The sheet hood of a tool magazine needs stiffening over a window. The window is 132 mm wide, runs up from the lower edge of the 1.5 mm stainless end panel, and leaves only 7.5 mm of panel under the roof.

Datum: the middle of the window's top edge, on the panel's inner face. The roof's underside is 7.5 mm up. A moving motor shield passes 3 mm below, so nothing may hang under the datum. Along the panel there is room for 107 mm forward and 120 mm back.

Someone may lean on the panel's lower front corner, 273 mm down, with 50 N sideways. Coolant mist reaches the inside. We need 300 a year.

The 7.5 mm strip left over the window has almost no depth against a sideways push. What is missing is width inward, so the part is a flat shelf on the panel's inner face, level with the window's top edge. With the roof above it, it forms a channel.

It is laser-cut from 3 mm 304, which welds to the stainless panel and needs no paint. At 30 mm wide it has 3 x 30³ / 12 = 6750 mm⁴ against sideways bending. At 208 mm long it runs 38 mm past the window on each side, into whole panel, and still clears the room's ends. The two inner corners are rounded to 10 mm.

The part in FreeCAD (millimetres):

```python
"""Window lintel. Origin in the middle of the edge that meets the left panel."""

import FreeCAD as App
import Part
from FreeCAD import Vector

LINTEL_L, LINTEL_W, LINTEL_T = 208, 30, 3  # welded in over the window, it makes a channel with the roof

lintel = Part.makeBox(LINTEL_W, LINTEL_L, LINTEL_T, Vector(0, -LINTEL_L / 2, 0))
corners = [
    e for e in lintel.Edges
    if abs(e.CenterOfMass.x - LINTEL_W) < 0.01 and abs(e.Length - LINTEL_T) < 0.01
]
lintel = lintel.makeFillet(10, corners)

result = lintel
Part.show(result)
```
